Some machines offer a pad whose holes don't match the feet of our ionizing bar, and a part must join the two at each end. Taking the pad's two M4 holes as zero, 10 mm apart across the part, two 2 mm pins, also 10 mm apart, stand 6 mm further back.

The bracket's foot covers 23.5 to 52 mm back, and from 8 mm inward to 12 mm outward of the pad's centreline. It is 4 mm thick, with a slot at 27.5 mm for an M4 × 10 screw, which has 1.7 mm of washers under its head. The slot's centre is 4.5 mm outward of the pad's centreline, and it allows about 3 mm either way. Half the bar's weight, 3.7 N, rests here. The same part should serve left and right ends; 6,000 a year.

The load is tiny: 3.7 N at 27.5 mm gives 0.1 N·m, about 1 MPa at the screw holes. Thread depth sets the thickness instead. The M4 × 10 screw reaches 10 - 4 - 1.7 = 4.3 mm into the plate, so I take 6 mm stock.

Aluminium 6061-T6 holds a tapped thread and is light. The blank is laser cut, then drilled and tapped, which needs no mould.

It measures 65 × 25 mm, with 3 mm corner chamfers. That supports the whole foot and leaves 10 mm in front of the pad screws. Those pass 4.5 mm holes, and the 2.3 mm holes behind them are for the pins. Holes of 2 mm have no play on 2 mm pins, so the plate binds as soon as the two pitches differ. Drilling them 2.3 mm lets the pitches differ by 0.3 mm.

There are two M4 threads, 5 mm either side of the centreline, though each end uses only the outer one. That makes one plate fit both ends.

CAD program (build123d, mm):

```python
"""Adapter plate. x = 0 lies 38 mm behind the pad's M4 holes, and z = 0 on the pad's face."""

from build123d import *

SOLE_SLOTS = (-10.5, 9.5)
PLATE_X, PLATE_L, PLATE_W, PLATE_T, PLATE_CORNER = -15.5, 65, 25, 6, 3
PLATE_HOLES, PLATE_PITCH = [(-38, 4.5), (-32, 2.3)], 10  # x, diameter
UP = (Align.CENTER, Align.CENTER, Align.MIN)

with BuildPart() as plate:
    with Locations((PLATE_X, 0)):
        Box(PLATE_L, PLATE_W, PLATE_T, align=UP)
    chamfer(plate.edges().filter_by(Axis.Z), PLATE_CORNER)
    for x, d in [*PLATE_HOLES, (SOLE_SLOTS[0], 4)]:  # the last pair is tapped M4, one for each end of the bar
        with Locations((x, 0)), GridLocations(0, PLATE_PITCH, 1, 2):
            Hole(d / 2)

result = plate.part
```
